The code disc chops light beams in an encoder: 100 equal pulses a turn, and one index pulse. Make 4,000 a year.

Everything is measured from the shaft's axis, in mm. Fixed windows, each 0.6 radially by 0.4 wide, stand 0.2 in front of the disc. Two are at radius 16.2 for the pulses and one at 13.8 for the index. A fourth, at 18.6, must always see past the rim.

The hub has a 9.98 pilot with a flat 4.59 from the axis, and a 15 diameter seat. A lip up to 11.6 diameter will hold the disc from behind; it allows for 0.2 of thickness. The index must pass its window when, seen from behind, the flat's direction is 150 degrees clockwise from the window's.

It turns at up to 5,000 rpm, indoors, at 0 to 60 °C.

The disc must be thin, flat and opaque: stainless 304 foil, 0.2 mm thick. At radius 16.2 the pitch is 1.018 mm, so 0.5 mm slots leave 0.518 mm bars. Both are more than twice the foil's thickness, which lets a precision die pierce them. The bore comes from the same die, so the scale is true to it on every disc. Electropolishing takes off the burrs.

Slots are 1.4 mm long, which leaves 0.4 mm beyond each end of a window for play. One more slot of the same size at radius 13.8 gives the index, 150 degrees anticlockwise from the bore's flat as seen from behind. Turned over, the disc would still fit its hub, but the index would come 60 degrees out, so check the slot's side before the lip is rolled over.

The 35 mm outside leaves a 0.6 mm rim beyond the slots and stays 0.8 mm clear of the fourth window. The 10 mm bore has 0.02 mm play on its pilot, and its flat, at 4.6 mm, stops it turning.

The part in CadQuery (millimetres):

```python
"""Code disc. +z points to the rear, the side of the hub's lip."""

import math

import cadquery as cq

MARK_ANGLE = 30
LINES = 100
DISC_D, DISC_BORE, DISC_FLAT, FOIL = 35, 10, 4.6, 0.2  # the bore's flat clocks the index to the hub
TRACK_R, CELL_STEP = 16.2, 2.4
INDEX_R = TRACK_R - CELL_STEP
SLOT = (1.4, 0.5)
BEAM_ANGLE = 180
INDEX_ANGLE = BEAM_ANGLE - MARK_ANGLE


def d_shape(workplane, d, flat):
    """A circle with a flat on its +x side."""
    half = math.sqrt((d / 2) ** 2 - flat**2)
    return (
        workplane.moveTo(flat, half)
        .threePointArc((-d / 2, 0), (flat, -half))
        .close()
    )


disc = (
    d_shape(cq.Workplane("XY").circle(DISC_D / 2), DISC_BORE, DISC_FLAT)
    .polarArray(TRACK_R, INDEX_ANGLE, 360, LINES)
    .rect(*SLOT)
    .polarArray(INDEX_R, INDEX_ANGLE, 360, 1)
    .rect(*SLOT)
    .extrude(FOIL)
)

result = disc
```
